In the base joint of an industrial robot, six cables rise through a gear case full of grease, and this part keeps the two apart. It is fixed to the underside of the base's deck, in a recess 120 mm across and 2 mm deep. The recess's floor is the datum, and has an 80 mm bore and four M6 threads on a 100 mm circle. Going up, it passes a reducer bore of 86 mm, a turning gear with a 74 mm bore (122 to 208 mm up) and a 70 × 90 × 10 mm lip seal held in the turntable (210 to 220 mm up); a cable clamp begins at 224 mm. The turntable moves ±180° at up to 172 deg/s, and the cable bundle is 52 mm across. We need 300 a year.

The seal fixes the outside at 70 mm, which leaves 2 mm all round inside the turning gear. A 3.5 mm wall gives a 63 mm bore, 5.5 mm clear of the bundle on each side, so the cables can twist.

The part is turned from hollow C45 bar, which saves boring out most of the metal. The seal lip rubs at only 0.07 × π × 172 / 360 = 0.1 m/s, and the steel is blackened. Plain C45 is still too soft for the seal: it has less than 20 HRC, and a lip wants about 45 HRC even at low speed, or it wears a groove and lets grease out to the cables. So before the blackening, the outside from 205 mm up to the taper is induction-hardened to at least 45 HRC, about 1 mm deep, and plunge-ground to Ra 0.2 to 0.8 µm, since the spiral left by turning can also carry grease past the lip.

At the deck a 79.96 mm pilot centres the tube, and a 2 mm O-ring in its groove holds the grease. A 116 × 6 mm flange takes the four screws. The tube ends 222 mm up, past the seal and 2 mm short of the clamp. Its last 4.5 mm taper to 66 mm, at 24°, to open the seal lip during assembly, and both ends of the bore are chamfered to spare the cable jackets. A 2 mm taper that ends at 68.8 mm is too slight: a seal for a 70 mm shaft wants about 66 mm, or the end face can catch the lip. The taper starts 217.5 mm up, and the lip runs below it, about 213 mm up. The chamfer inside the taper is only 0.5 mm, which leaves 1 mm of wall at the end; the clamp just above holds the cables clear of that edge.

The part in OpenSCAD (millimetres):

```openscad
// J1 cable tube. z points down: the brief's datum lies at z = 132, and the tube's upper end at z = -90.

$fn = 180;
eps = 0.01;

PLAY = 0.04;
CLEARANCE = 6.6;  // M6
GROOVE = [2.65, 1.55];  // width and depth for an O-ring's cord

// hollow cycloidal reducer, size 200C, 1960 N m
length = 109;

tube = 70;
tube_bore = 63;
pilot = 80;
flange = 116;
circle_d = 100;
screws = 4;
end = -90;
deck = 23;
TUBE_FLANGE = 6;

seat = length + deck;
tube_ring_at = seat - 7;

module tube_holes() {
    for (k = [0 : screws - 1])
        rotate([0, 0, 45 + 360 * k / screws])
            translate([circle_d / 2, 0, seat - eps])
                cylinder(d = CLEARANCE, h = TUBE_FLANGE + 2 * eps);
}

module cable_tube_profile() {
    tube_r = tube / 2;
    bore_r = tube_bore / 2;
    pilot_r = (pilot - PLAY) / 2;
    ring = tube_ring_at;
    width = GROOVE[0];
    depth = GROOVE[1];

    polygon([
        [bore_r + 0.5, end],
        [tube_r - 2, end],
        [tube_r, end + 4.5],
        [tube_r, seat - 14],
        [pilot_r - 0.6, seat - 14],
        [pilot_r, seat - 12],
        [pilot_r, ring - width / 2],
        [pilot_r - depth, ring - width / 2],
        [pilot_r - depth, ring + width / 2],
        [pilot_r, ring + width / 2],
        [pilot_r, seat],
        [flange / 2, seat],
        [flange / 2, seat + TUBE_FLANGE],
        [bore_r + 2, seat + TUBE_FLANGE],
        [bore_r, seat + TUBE_FLANGE - 2],
        [bore_r, end + 0.5]
    ]);
}

// The seal's track, from z = -73 to the taper, is induction-hardened to at least 45 HRC and plunge-ground
difference() {
    rotate_extrude() cable_tube_profile();
    tube_holes();
}
```
